Needed: the part that holds the lower bearing of a small tool motor and lines up platform, bearing and motor housing. Heights z, in mm.

- Platform: top face at z = −2, with a bore of 28, 6 deep, and a 21 hole on through its floor.
- Bearing: 12 × 24 × 6, from z = −8 to −2. It carries 110 N sideways and 60 N down.
- Shaft: 15 in diameter from z = −2 to 1, then 17; it turns.
- Housing: bore of 38, foot at z = −2. Four slots, 8.05 wide, run up to z = 12 at −10°, 80°, 170° and 260°. The housing is 45 across and is screwed down to the platform.
- The stator begins at z = 1 and fills the bore.
- The motor's 1.5 N·m passes through the joint.
- 120 a year.

Three fits must share one axis, so the part is milled from aluminium plate with pilot, spigot and bearing seat cut in one set-up.

Below, a 27.98 mm spigot enters the platform. It holds the 24.03 mm seat, into which the bearing is bonded, with a 2 mm wall round it. The platform's floor takes the load from below. A 21 mm hole above forms the upper stop and clears the shaft.

Above, a disc of 37.95 mm centres the housing. It ends at z = 0.5, half a millimetre under the stator.

The shield has no screws of its own. Instead four lugs, 8 mm wide, stand in the housing's slots and reach z = 12.03. They touch the slots' ends 0.03 mm before the housing lands, so the housing's screws clamp the shield as well.

CAD program (build123d, mm):

```python
"""End shield. Carries the lower bearing, and centres the housing on it. The platform shuts the bearing in from below."""

from build123d import *

LEAD_IN, SMALL_LEAD_IN = 0.4, 0.25
PLATE_Z = (-6, -2)
BAR = 12
SHIELD_PILOT, BEARING_STOP_D = 28, 21
WRIST_AF = 45
WRIST_TOP = 58
STATOR_D = 38
LOWER_BEARING = (12, 24, 6)
BEARING_SEAT = LOWER_BEARING[1] + 0.03
SHIELD_LUG_TOP, SHIELD_LUG_W, SHIELD_LUG_ANGLES = 12, 8, [90 * k - 10 for k in range(4)]  # the end shield's four bright lugs stand in slots of the housing's foot
SHIELD_Z, SHIELD_PLAY, SHIELD_NIP, SHIELD_RELIEF, SHIELD_RELIEF_X = (-7.8, 0.5), 0.05, 0.03, 5, 15.5  # the housing's screws clamp it by the lugs
SLIP = 0.02  # play of a spigot or pin that slides in
HIGH = (Align.CENTER, Align.CENTER, Align.MAX)


def half_section(*points):
    """A profile of (radius, z) corners, to be revolved about Z."""
    with BuildSketch(Plane.XZ) as profile:
        with BuildLine():
            Polyline(*points, close=True)
        make_face()
    return profile.sketch


def ring(outer, inner, z0, z1):
    return half_section((inner / 2, z0), (outer / 2, z0), (outer / 2, z1), (inner / 2, z1))


def bore(d, depth, lead_in=0):
    """A hole down from each current location."""
    Cylinder(d / 2, depth, align=HIGH, mode=Mode.SUBTRACT)
    if lead_in:
        Cone(d / 2, d / 2 + lead_in, lead_in, align=HIGH, mode=Mode.SUBTRACT)


def lug_strips(width, reach):
    """Four strips from the axis outward, at the end shield's lugs."""
    with BuildSketch() as strips:
        with Locations([Rot(0, 0, angle) for angle in SHIELD_LUG_ANGLES]):
            Rectangle(reach, width, align=(Align.MIN, Align.CENTER))
    return strips.sketch


def shield_outline():
    with BuildSketch() as outline:
        add(lug_strips(SHIELD_LUG_W, WRIST_AF))
        Circle(WRIST_AF / 2, mode=Mode.INTERSECT)
        Circle((STATOR_D - SHIELD_PLAY) / 2)
        with Locations([Rot(0, 0, angle) * Pos(SHIELD_RELIEF_X, side * (SHIELD_LUG_W + SHIELD_RELIEF) / 2) for angle in SHIELD_LUG_ANGLES for side in (-1, 1)]):
            SlotOverall(2 * SHIELD_RELIEF, SHIELD_RELIEF, align=(Align.MIN, Align.CENTER), mode=Mode.SUBTRACT)
    return outline.sketch


with BuildPart() as shield:
    revolve(ring(SHIELD_PILOT - SLIP, 0, SHIELD_Z[0], PLATE_Z[1]))
    chamfer(shield.edges().sort_by(Axis.Z)[0], SMALL_LEAD_IN)
    extrude(Pos(0, 0, PLATE_Z[1]) * shield_outline(), SHIELD_LUG_TOP + SHIELD_NIP - PLATE_Z[1])
    revolve(ring(STATOR_D + 2 * SHIELD_PLAY, 0, SHIELD_Z[1], WRIST_TOP), mode=Mode.SUBTRACT)
    with Locations(Location((0, 0, SHIELD_Z[0]), (180, 0, 0))):
        bore(BEARING_SEAT, PLATE_Z[1] - SHIELD_Z[0], LEAD_IN)
        bore(BEARING_STOP_D, BAR)

result = shield.part
```
